The electrics of a guided vehicle sit behind a pair of small doors in its curved nose. This is the door with the handle and the latch.

The nose has an outer radius of 750 mm. The pair's opening runs 200 mm each way from the middle and from 142 to 307 mm above the floor; this door fills one half. From the middle and the floor:

- cam latch, 12 mm thread, at 23 and 226
- recessed pull, cup 78 x 32, at 133 and 268, with M3 screws on 90 x 44; under its flat frame lies a moulded gasket that follows the door's curve
- two hinges at the outer edge, 176 and 277 up, each with two M3 screws 8.5 mm from the pin and 23 mm apart
- a 3 kg magnetic catch, which grips the inner face just above the sill, 130 from the middle

It is opened by hand, indoors. We make 120 a year.

The magnet decides the material: it must grip the door itself, so the sheet is steel. I use 1.5 mm DC01, laser cut and rolled to the nose's radius. The curve stiffens a panel of only 199 x 163 mm, and it needs no folded edges.

The gap is 1 mm at top and bottom and at the meeting line between the doors, so the pair swings without touching.

The pull's cutout is 79 x 33 mm, half a millimetre free all round the cup. The latch's hole is 12.3 mm.

Threads in 1.5 mm sheet would strip, so eight holes of 4.2 mm take M3 clinch nuts: four round the pull and four for the hinges. They are placed square to the curve, so that each nut seats flat on the sheet. The hinge leaves are narrow enough to lie on the curve as they are. The pull's flat frame is not: at its screws, 45 mm from its middle, the door falls away by 45² / (2 x 750) = 1.4 mm, and the pull's gasket fills that.

The part in CadQuery (millimetres):

```python
"""Latch door."""

import math
import cadquery as cq

CLINCH = {3: (4.2, 6.3, 1.5), 4: (5.4, 7.9, 2), 5: (6.4, 8.7, 2), 6: (8.7, 11, 4)}  # self-clinching nuts: hole, body and its height
SKIN = 1.5
PLATE = 3
NOSE = 372
NOSE_R = 750
NOSE_X = NOSE - NOSE_R  # centre of the nose's arc
GAP = 1
DECK = 142  # top of the base plate, and the sill of all doors
DOOR_HALF, DOOR_TOP = 200, 307
HINGE_T = 2
HINGE_KNUCKLE = 5
HINGE_HOLES = (8.5, 11.5)
HINGE_LIFT, PULL_LIFT, PULL_HEAD = 0.05, 0.3, 3.65  # flat fittings stand off the curved nose
END_HINGE_Z = (176, 277)
PULL_CUP = (78, 32, 12)
PULL_HOLES = (90, 44)
DOOR_PULL_AT = (133, 268)
LATCH_AT = (23, 226)
LATCH_D = 12


def sin(a):
    return math.sin(math.radians(a))


def cos(a):
    return math.cos(math.radians(a))


def pos(x, y, z):
    return cq.Location(cq.Vector(x, y, z))


def turn(axis, angle):
    return cq.Location(cq.Vector(0, 0, 0), cq.Vector(*axis), angle)


def grid(dx, dy):
    return [(sx * dx / 2, sy * dy / 2) for sx in (-1, 1) for sy in (-1, 1)]


def bearing_of(y):
    """The angle at which the nose lies y from the middle."""
    return math.degrees(math.asin(y / NOSE_R))


def nose(angle, z, out=0):
    """A place on the nose: Z points outward, Y up."""
    r = NOSE_R + out
    return cq.Location(
        cq.Plane(
            origin=(NOSE_X + r * cos(angle), r * sin(angle), z),
            xDir=(-sin(angle), cos(angle), 0),
            normal=(cos(angle), sin(angle), 0),
        )
    )


DOOR_ANGLE, GAP_ANGLE = bearing_of(DOOR_HALF), bearing_of(GAP / 2)


def pierce(body, places, d, deep=2 * PLATE):
    """Holes through the wall at each place, along its Z."""
    for place in places:
        body = body.cut(cq.Workplane(cq.Plane(place)).circle(d / 2).extrude(deep, both=True))
    return body


def hinge_screws():
    """The screws of the hinges' moving leaves: each leaf is turned about the pin until it lies on the curve."""
    lean = math.degrees(HINGE_HOLES[0] / NOSE_R)
    seats = [nose(DOOR_ANGLE, z, HINGE_LIFT) * turn((0, 0, 1), 180) for z in END_HINGE_Z]
    leaves = [seat * pos(0, 0, HINGE_KNUCKLE / 2) * turn((0, 1, 0), lean) * pos(0, 0, -HINGE_KNUCKLE / 2) for seat in seats]
    return [leaf * pos(HINGE_HOLES[0], s * HINGE_HOLES[1], HINGE_T) for leaf in leaves for s in (-1, 1)]


DOOR_PULL = nose(bearing_of(DOOR_PULL_AT[0]), DOOR_PULL_AT[1], PULL_LIFT)
CURVED_PULL_SCREWS = [pos(0, y, -NOSE_R) * turn((0, 1, 0), bearing_of(x)) * pos(0, 0, NOSE_R + PULL_HEAD) for x, y in grid(*PULL_HOLES)]  # square to the door
LATCH = nose(bearing_of(LATCH_AT[0]), LATCH_AT[1])

door = (
    cq.Workplane("XZ", origin=(NOSE_X, 0, 0))
    .moveTo(NOSE_R - SKIN, DECK + GAP)
    .rect(SKIN, DOOR_TOP - DECK - 2 * GAP, centered=False)
    .revolve(DOOR_ANGLE - 2 * GAP_ANGLE, (0, 0, 0), (0, 1, 0))
    .rotate((NOSE_X, 0, 0), (NOSE_X, 0, 1), GAP_ANGLE)
)

pull_cutout = (
    cq.Workplane(cq.Plane(DOOR_PULL))
    .placeSketch(cq.Sketch().rect(PULL_CUP[0] + 1, PULL_CUP[1] + 1).vertices().fillet(3))
    .extrude(PULL_CUP[2], both=True)
)
door = door.cut(pull_cutout)

door = pierce(door, [LATCH], LATCH_D + 0.3)
door = pierce(door, [DOOR_PULL * screw for screw in CURVED_PULL_SCREWS] + hinge_screws(), CLINCH[3][0])

result = door
```
